An insulating frame holds all contacts and safety shutters of a six-socket strip as one testable unit. Datum: row centre, z up from the strip's underside.

- Sockets at x = ±22, ±66, ±110.
- Shutters 36 mm wide, underside z = 19, slide from y = −3 by 5.8 mm; tipped 7° by one probe, they must jam. A 4 mm spring returns each shutter and bears on the frame at y = −3.9, z = 22.3. Lids sit at z = 25.2; they belong to the socket inserts, whose 4 mm wide hooks catch under the deck 20.1 mm either side of each socket centre, at y = 2.5.
- Two live bars, tops at z = 15.3, have holes at x = 0, ±88, y = ±9.4, and flanges with outer faces at y = ±13, lower edge z = 8.5. Their grips spread 11 mm either side of each socket centre; they rise through the deck to z = 17.1, from feet whose tops are at z = 2.85.
- Earth grips, 8.1 × 5 mm, reach z = 19.6; their bar's top is at z = 3.9.
- Sprung earth arms press inward at y = ±17.5.
- Cover bosses at z = 16.8: (−132, ±19), (−44, ±19), (44, ±19), (−88, −19), (132, 19). Tray floor at z = 2.2.
- Push 50 N per socket; V-0, 125 °C ball pressure.
- 200,000 a year.

Shutter stop, rail and catches must agree within tenths of a millimetre, so they are all on this one moulding. The catch stands 0.4 mm behind the resting shutter.

The deck is 267 mm long and 1.5 mm thick. It is moulded in unfilled PC V0, since a glass-filled grade shrinks unevenly and would bow it. The shutter boxes have 1.4 mm walls, so that PC can fill them.

Round each earth grip a barrier runs down to the tray. About 27 mm² of it touches the floor after the notches for the earth bar are cut, so a 50 N push gives 1.9 MPa and need not bend the deck. The notches also hold the earth bar down.

Studs of 1.6 mm locate the live bars and hooks catch their flanges. A hook 1.3 mm thick bends 0.4 mm over 6.8 mm: 1.5 × 1.3 × 0.4 / 6.8² = 1.7% strain. Windows in the deck let the barbs be moulded without slides. Ears reach out to the eight cover bosses.

CAD program (FreeCAD, mm):

```python
"""Contact carrier."""

import math
import FreeCAD as App
import Part
from FreeCAD import Vector

WALL = 2
BASE_WALL = 2.2
BASE_RIB = 1.5
RIB_DRAFT = 0.5
PLAY = 0.2
BARB, BARB_LAND, BARB_LEAD = 0.5, 0.4, 1.8  # snap hooks
COUNT, PITCH = 6, 44
SOCKETS = [PITCH * (i - (COUNT - 1) / 2) for i in range(COUNT)]
FLOOR = 28
WELL_WALL = 1.7
SPAN_10A = 19
SPAN_16A = 26
POLE_X = (SPAN_10A + SPAN_16A) / 4
BOX_WALL = 1.2
CELL_WALL = 1.4
BOX_TOP = FLOOR - WELL_WALL
LID_T = 1.1
LID_Z = BOX_TOP - LID_T
SHUTTER_L, SHUTTER_FRONT, SHUTTER_BACK, SHUTTER_H, SHUTTER_TRAVEL, SHUTTER_PLAY = 36, -3, 7.2, 5.3, 5.8, 0.5
TIP_ROOM, TIP_DROP = 2, 2.2  # over and under the shutter's ends: it tips 7 degrees, and meets a catch from 4
SHUTTER_Z = BOX_TOP - TIP_ROOM - SHUTTER_H
FRAME_W = 13
RAIL_W, RAIL_PLAY, RAIL_DEEP, CATCH_GAP, CATCH_SIZE = 1.2, 0.15, 0.7, 0.4, (2.6, 2, 1)
TUBE_W, TUBE_BORE, CHEEK_L = 7.8, 5.7, 1.2
SPRING_D = 4
SPRING_L = 8.4
SPRING_Y = -TUBE_W / 2 - SPRING_L
FRAME_FRONT, BOX_BACK, BOX_END = SPRING_Y - BOX_WALL, SHUTTER_BACK + SHUTTER_TRAVEL, SHUTTER_L / 2 + SHUTTER_PLAY
LEG_X = BOX_END + CELL_WALL + PLAY
LEG_Y = 2.5
LEG_W = 4
DECK, CARRIER_L, CARRIER_W, RIM_H, EAR_W = 1.5, 267, 28.8, 2, 7
DECK_TOP = SHUTTER_Z - TIP_DROP
DECK_Z = DECK_TOP - DECK
JAW_WINDOW, JAW_TOP = (9.1, 9.2), 17.4
BARRIER_SIZE, BARRIER_ROOM, LEAF_TOP = (11.6, TUBE_W), (9.2, 5.6), 19.7
KEEPER_X, KEEPER_W = 16.6, 6
STOP_X, STOP_W, STOP_LEAD = 3.1, 1.8, 1.2
STUD_XS, BAR_HOOK_W, BAR_HOOK_T, HOOK_WINDOW = (-2 * PITCH, 0, 2 * PITCH), 3.6, 1.3, (4, 1.8)  # hooks and studs for the live bars
STUD_Y = 9.4
STUD_D = 1.6
STUD_H = 2
STRIP = 0.55
GRIP_X, GRIP_W, GRIP_Z = 11, 7.2, BASE_WALL + 0.1 + STRIP / 2
LINK_W = 5
LINK_GAP = 0.7
LINK_X = GRIP_X + GRIP_W / 2 + LINK_GAP + LINK_W / 2
BAR_L = 2 * (SOCKETS[-1] + LINK_X) + LINK_W
FLANGE_Y = 12.7
FLANGE_Z, BAR_HOOK_Y = 8.5, FLANGE_Y + (STRIP + PLAY) / 2
CLIP_T = 1
CLIP_W = 8
CLIP_Y = 18
CLIP_TOP = BASE_WALL + CLIP_T
EARTH_T = 0.7
EARTH_Y = 12.1
EARTH_W = 4.2
CLEAR = 3.3
SCREW_Y = 19
DECK_SCREWS = [(k * PITCH, side * SCREW_Y) for k in (-3, -1, 1) for side in (-1, 1)]  # case screws that pass through the carrier
CARRIER_SCREWS = [(-2 * PITCH, -SCREW_Y), (3 * PITCH, SCREW_Y)]

UP = Vector(0, 0, 1)


def slope(angle):
    return math.tan(math.radians(angle))


def block(length, width, bottom, top, x=0, y=0):
    """A box centred on x, y."""
    return Part.makeBox(length, width, top - bottom, Vector(x - length / 2, y - width / 2, bottom))


def outline(points, z):
    """A closed level polygon."""
    corners = [Vector(x, y, z) for x, y in points]
    return Part.makePolygon(corners + corners[:1])


def rectangle(length, width):
    """The corners of a centred rectangle, counterclockwise."""
    x, y = length / 2, width / 2
    return [(-x, -y), (x, -y), (x, y), (-x, y)]


def side_profile(points, x, width):
    """A solid from a profile of (y, z) points, centred on x."""
    corners = [Vector(x - width / 2, y, z) for y, z in points]
    return Part.Face(Part.makePolygon(corners + corners[:1])).extrude(Vector(width, 0, 0))


def drafted(length, width, z, end, draft=RIB_DRAFT):
    """A rectangular post from z to end that narrows by the draft on each side."""
    shrink = 2 * abs(end - z) * slope(draft)
    return Part.makeLoft(
        [outline(rectangle(length, width), z), outline(rectangle(length - shrink, width - shrink), end)], True
    )


def tapered(points, z, height):
    """A post on a square-cornered, counterclockwise outline that narrows upwards; cones round its inner corners."""
    inset = height * slope(RIB_DRAFT)
    base = [Vector(x, y, z) for x, y in points]
    count = len(base)
    inward = [UP.cross(base[(i + 1) % count] - base[i]).normalize() for i in range(count)]

    faces = [Part.Face(outline(points, z))]
    arrive, leave, arcs = [], [], {}
    for i, corner in enumerate(base):
        before, after = inward[i - 1], inward[i]
        top = corner + UP * height
        if before.cross(after).z > 0:
            meet = top + (before + after) * inset
            arrive.append(meet)
            leave.append(meet)
        else:
            arrive.append(top + before * inset)
            leave.append(top + after * inset)
            middle = top + (before + after) * (inset / math.sqrt(2))
            arcs[i] = Part.Arc(arrive[i], middle, leave[i]).toShape()
            cone = Part.makeCone(0, inset, height, corner, UP, 90)
            cone.rotate(corner, UP, math.degrees(math.atan2(after.y, after.x)))
            faces += [face for face in cone.Faces if isinstance(face.Surface, Part.Cone)]

    rim = []
    for i in range(count):
        j = (i + 1) % count
        if i in arcs:
            rim.append(arcs[i])
        rim.append(Part.LineSegment(leave[i], arrive[j]).toShape())
        faces.append(Part.Face(Part.makePolygon([base[i], base[j], arrive[j], leave[i], base[i]])))
    faces.append(Part.Face(Part.Wire(rim)))
    return Part.makeSolid(Part.makeShell(faces))


def hook(width, thick, length, barb=BARB):
    """A snap hook that hangs from z = 0 beyond y = 0; its barb points to -y."""
    lean, end = length * slope(RIB_DRAFT), length + BARB_LEAD
    profile = side_profile(
        [(0, 0), (-lean, -length), (-barb, -length), (-barb, -length - BARB_LAND), (PLAY, -end), (2 * thick, -end), (2 * thick, 0)],
        0,
        2 * width,
    )
    return drafted(width, 2 * thick + barb, 0, -end).translated(Vector(0, -barb / 2, 0)).common(profile)


def box_plan(grow):
    """The room in which a shutter slides: its ramps, and its frame in front of them."""
    end, back, front = BOX_END + grow, BOX_BACK + grow, SHUTTER_FRONT - grow
    frame, nose = FRAME_W / 2 + SHUTTER_PLAY + RAIL_PLAY + grow, FRAME_FRONT - PLAY - grow
    return [(end, back), (-end, back), (-end, front), (-frame, front), (-frame, nose), (frame, nose), (frame, front), (end, front)]


def box_loft(grow, top_grow):
    """The shutter's room from the deck to the lid."""
    return Part.makeLoft([outline(box_plan(grow), DECK_TOP), outline(box_plan(top_grow), LID_Z)], True)


def jaw_windows():
    """The openings in which the two live grips of a socket spread."""
    return [block(*JAW_WINDOW, DECK_Z, JAW_TOP, x) for x in (-POLE_X, POLE_X)]


def socket_cell():
    """One socket's share of the carrier: the shutter's box on the deck, the earth barrier through it and the keepers under it."""
    slots = [  # slots for the inserts' hooks
        block(PITCH - 2 * (LEG_X - PLAY), LEG_W + 2 * PLAY, DECK_Z, DECK_TOP, x, LEG_Y)
        for x in (-PITCH / 2, PITCH / 2)
    ]
    cell = block(PITCH, CARRIER_W, DECK_Z, DECK_TOP)
    cell = cell.fuse(Part.Face(outline(box_plan(CELL_WALL), DECK_Z)).extrude(Vector(0, 0, DECK)))
    for slot in slots:
        cell = cell.cut(slot)
    cell = cell.removeSplitter()

    # the box: its front wall is the shutter's stop
    lean = (LID_Z - DECK_TOP) * slope(RIB_DRAFT)
    cell = cell.fuse(box_loft(CELL_WALL, CELL_WALL - lean).cut(box_loft(0, lean)))

    rail = Part.makeBox(
        RAIL_W, BOX_BACK - FRAME_FRONT + 2 * SHUTTER_PLAY, TIP_DROP + RAIL_DEEP,
        Vector(-RAIL_W / 2, FRAME_FRONT - SHUTTER_PLAY, DECK_TOP),
    )
    cell = cell.fuse(rail)
    catch_x = BOX_END + PLAY - CATCH_SIZE[0] / 2
    for side in (-1, 1):
        corner = Vector(side * catch_x - CATCH_SIZE[0] / 2, SHUTTER_BACK + CATCH_GAP, DECK_TOP)
        cell = cell.fuse(Part.makeBox(*CATCH_SIZE, corner))

    # tube that walls the earth pin off, with a seat for the spring
    half, seat = TUBE_W / 2, SPRING_D / 2 + PLAY
    cheek, front = seat + BOX_WALL, -TUBE_W / 2 - CHEEK_L
    tube = tapered(
        [
            (half, half), (-half, half), (-half, -half),
            (-cheek, -half), (-cheek, front), (-seat, front), (-seat, -half),
            (seat, -half), (seat, front), (cheek, front), (cheek, -half),
            (half, -half),
        ],
        DECK_TOP,
        LID_Z - DECK_TOP,
    )
    cell = cell.fuse(tube)

    # hood over the earth leaves
    cell = cell.fuse(tapered(rectangle(*BARRIER_SIZE), DECK_TOP, LEAF_TOP + 1 - DECK_TOP))
    # barrier round them; it stands on the base and takes a plug's push
    cell = cell.fuse(drafted(*[size + 5 * PLAY for size in BARRIER_SIZE], DECK_Z, BASE_WALL))
    cell = cell.cut(drafted(*BARRIER_ROOM, LEAF_TOP, BASE_WALL, draft=-RIB_DRAFT))
    bore = Part.makeCone(TUBE_BORE / 2, TUBE_BORE / 2 + 0.05, LID_Z - LEAF_TOP, Vector(0, 0, LEAF_TOP))
    cell = cell.cut(bore)
    # its notches keep the earth set down
    notch_top = CLIP_TOP + EARTH_T + PLAY
    cell = cell.cut(block(CLIP_W + 2 * PLAY, CARRIER_W, notch_top - WALL, notch_top))

    # keepers hold the live grips down when a plug is drawn
    keeper = drafted(BASE_RIB, KEEPER_W, DECK_Z, GRIP_Z + STRIP / 2 + 0.1)
    for x in (-KEEPER_X, KEEPER_X):
        cell = cell.fuse(keeper.translated(Vector(x, 0, 0)))
    for window in jaw_windows():
        cell = cell.cut(window)

    # stops that the clip's arms press on
    edge, arm, low = CARRIER_W / 2, CLIP_Y - CLIP_T / 2, DECK_Z - RIM_H
    for x in (-STOP_X, STOP_X):
        stop = side_profile(
            [(edge, low), (arm - STOP_LEAD, low), (arm, DECK_Z), (arm, DECK_TOP), (edge, DECK_TOP)], x, STOP_W
        )
        cell = cell.fuse(stop).fuse(stop.mirror(Vector(0, 0, 0), Vector(0, 1, 0)))
    return cell.removeSplitter()


def hook_windows():
    """The openings in the deck through which the barbs of the live bars' hooks are moulded."""
    y = BAR_HOOK_Y - HOOK_WINDOW[1] / 2
    return [block(*HOOK_WINDOW, DECK_Z, DECK_TOP, x, side * y) for x in STUD_XS for side in (-1, 1)]


def rounded_plate(length, width, radius):
    """A piece of deck with rounded corners."""
    plate = block(length, width, DECK_Z, DECK_TOP)
    return plate.makeFillet(radius, [edge for edge in plate.Edges if edge.BoundBox.ZLength > DECK / 2])


ears = DECK_SCREWS + CARRIER_SCREWS
carrier = rounded_plate(CARRIER_L, CARRIER_W, 1)
ear = rounded_plate(EAR_W, SCREW_Y + EAR_W, 2)
for x, y in ears:
    carrier = carrier.fuse(ear.translated(Vector(x, y / 2, 0)))
carrier = carrier.cut(block(COUNT * PITCH, CARRIER_W, DECK_Z, DECK_TOP))
for x, y in ears:
    carrier = carrier.cut(Part.makeCylinder(CLEAR / 2, DECK, Vector(x, y, DECK_Z)))

cell = socket_cell()
for x in SOCKETS:
    carrier = carrier.fuse(cell.translated(Vector(x, 0, 0)))
carrier = carrier.removeSplitter()

# rims outside the live bars
rims = block(BAR_L, CARRIER_W, DECK_Z - RIM_H, DECK_Z)
rims = rims.cut(block(BAR_L, 2 * (FLANGE_Y + PLAY) + STRIP, DECK_Z - RIM_H, DECK_Z))
for x in STUD_XS:
    rims = rims.cut(block(BAR_HOOK_W + 2 * WALL, CARRIER_W, DECK_Z - RIM_H, DECK_Z, x))
carrier = carrier.fuse(rims)
for window in hook_windows():
    carrier = carrier.cut(window)

# studs locate the bars, and hooks catch their flanges
for x in STUD_XS:
    for side in (-1, 1):
        stud = Part.makeCylinder(STUD_D / 2, STUD_H, Vector(x, side * STUD_Y, DECK_Z - STUD_H))
        carrier = carrier.fuse(stud)
bar_hook = hook(BAR_HOOK_W, BAR_HOOK_T, DECK_Z - FLANGE_Z).translated(Vector(0, BAR_HOOK_Y, DECK_Z))
for x in STUD_XS:
    for angle in (0, 180):
        turned = bar_hook.copy()
        turned.rotate(Vector(0, 0, 0), UP, angle)
        carrier = carrier.fuse(turned.translated(Vector(x, 0, 0)))

# post that keeps the earth bar's tail down
post = drafted(BASE_RIB, EARTH_W, DECK_Z, CLIP_TOP + EARTH_T + PLAY)
carrier = carrier.fuse(post.translated(Vector(COUNT * PITCH / 2, EARTH_Y, 0)))

result = carrier.removeSplitter()
Part.show(result)
```
